A drone's wing and tail panels push on by hand and click. This pin is the fixed half of the click. Measure from the face where panel and fixed side meet, positive into the panel.

- Fixed side: a wall 6 mm thick with a 5.1 mm hole, open behind. The pin is glued into it.
- Panel: a latch housing with a 5.4 mm bore from 3 to 22 mm. At 11 mm an 8.9 mm button crosses the bore. The pin passes through the button's 6 mm eye.
- A spring lifts the button with 4 to 7 N. With no pin in it, the eye's lower edge stops 1.35 mm below the pin's axis. Pressing lowers it to 3 mm below.
- The button's place varies by 0.5 mm each way.
- A separate guide pin, 25 mm proud, has to enter first.

Sideways loads pull the panel off with about 70 N. Expect rain and daily use. 720 a year.

Pushing the panel on must press the button without a finger. So the nose is a cone of 26° to the axis, from 5 mm down to 1.6 mm. Its tip is 0.8 mm in radius and the eye's edge waits 1.35 mm off the axis, so it always enters and then wedges the button down. The pin stands 20.5 mm proud, behind the guide pin's 25 mm.

Behind the nose a 3 mm neck runs from 6.05 to 15.95 mm. That is the button's 8.9 mm plus 0.5 mm each way. The shoulder toward the nose is square and holds the panel; the other slopes over 2 mm. At 70 N the neck sees 70 / 7.1 mm² = 10 MPa of tension. The eye catches only the lower side of the shoulder, about 1.9 mm off the axis, and that adds 70 × 1.9 / 2.65 mm³ = 50 MPa of bending. The sum of 60 MPa is a third of the 190 MPa at which even soft 303 yields.

The 5 mm shank fills the 6 mm wall, and a flange of 8 × 1.5 mm behind it stops the pin from being pulled through. The other way only the glue round the shank holds it, against the less than 10 N with which the button pushes back on the nose.

All of it is round, so it is turned from bar. Stainless steel 303 cuts freely and needs no coating that the button would wear off.

The part in build123d (millimetres):

```python
"""Lock pin. Its 26 degree nose pushes the button down as the panel goes home."""

from build123d import *

PLY = 3  # half the thickness of the fixed side's wall
PIN_D, PIN_NECK, PIN_L, PIN_NOSE, PIN_FLANGE, PIN_SEAT = 5, 3, 20.5, (1.6, 3.5), (8, 1.5), 2 * PLY
PIN_RAMP = 2
PIN_BREAK = 0.2
LATCH_PLAY = 0.5  # each way along the pin, for the scatter of the button's place
BUTTON_X = 11
BUTTON_D = 8.9


def around(middle, size):
    return middle - size / 2, middle + size / 2


PIN_NECK_Z = around(BUTTON_X, BUTTON_D + 2 * LATCH_PLAY)
PIN_PROFILE = [(0, PIN_L), (PIN_NOSE[0] / 2, PIN_L), (PIN_D / 2, PIN_L - PIN_NOSE[1]), (PIN_D / 2, PIN_NECK_Z[1] + PIN_BREAK), (PIN_D / 2 - PIN_BREAK, PIN_NECK_Z[1]),
               (PIN_NECK / 2, PIN_NECK_Z[1]), (PIN_NECK / 2, PIN_NECK_Z[0]), (PIN_D / 2, PIN_NECK_Z[0] - PIN_RAMP),
               (PIN_D / 2, -PIN_SEAT), (PIN_FLANGE[0] / 2, -PIN_SEAT), (PIN_FLANGE[0] / 2, -PIN_SEAT - PIN_FLANGE[1]), (0, -PIN_SEAT - PIN_FLANGE[1])]

with BuildPart() as pin:
    with BuildSketch(Plane.XZ):
        Polygon(*PIN_PROFILE, align=None)
    revolve(axis=Axis.Z)

result = pin.part
```
